In the cable bay of a robot's base, the harness is held by a clip deep inside. Fitters only reach the bay from its rear opening, so the clip needs a carrier that they can unscrew near the opening and draw out together with the harness.

Datum: the rear one of two posts tapped M5, whose faces point down. The second post is 25 mm further in. The clip's screw, an M6 x 10 put in from below, belongs 182 mm further in than the datum, on the same line. The clip's foot is 15 mm wide and 2 mm thick. The bay's roof is 8 mm above the posts' faces.

Allow 20 N at the clip in any direction. The air is dry and clean. 200 a year.

A flat strip does the whole job, since both posts and the clip lie on one line and at one level. I cut it by laser from 4.76 mm 5052 sheet, 20 mm wide with round ends, 202 mm long. It needs no bend.

The clip hangs 157 mm beyond the inner post. 20 N there gives 3.1 N m. Across the 5.5 mm screw hole, 14.5 mm of width is left, so the stress is about 57 MPa, well below yield, and the end moves about 2 mm. A thinner strip would hold as well but would sag more and give the thread less grip.

The M6 thread is cut straight into the strip, nearly five turns, so there's no nut to hold in a place that nobody can reach. The screw stands about 3 mm out on top, inside the 8 mm under the roof. Two holes for M5 screws at one end stop the strip from swinging.

CAD program (CadQuery, mm):

```python
"""Clip stay. The datum post is at x = -20, y = 410, and further in is -Y. The top face, z = 4.76, lies against the posts."""

import cadquery as cq

CLEAR = {3: 3.4, 4: 4.5, 5: 5.5, 6: 6.6, 8: 9, 10: 11, 12: 13, 16: 17.5}

BASE_POST = (-20, 228)
CLIP_STAY_SCREWS, CLIP_STAY_T = [(BASE_POST[0], 410), (BASE_POST[0], 385)], 4.76
CLIP_STAY_R = 10
CLIP_STAY_THREAD = 6

length = CLIP_STAY_SCREWS[0][1] - BASE_POST[1]

stay = (
    cq.Workplane("XY")
    .center(BASE_POST[0], BASE_POST[1] + length / 2)
    .slot2D(length + 2 * CLIP_STAY_R, 2 * CLIP_STAY_R, 90)
    .extrude(CLIP_STAY_T)
    .faces(">Z")
    .workplane(origin=(0, 0, 0))
    .pushPoints(CLIP_STAY_SCREWS)
    .hole(CLEAR[5])
    .pushPoints([BASE_POST])
    .hole(CLIP_STAY_THREAD)
)

result = stay
```
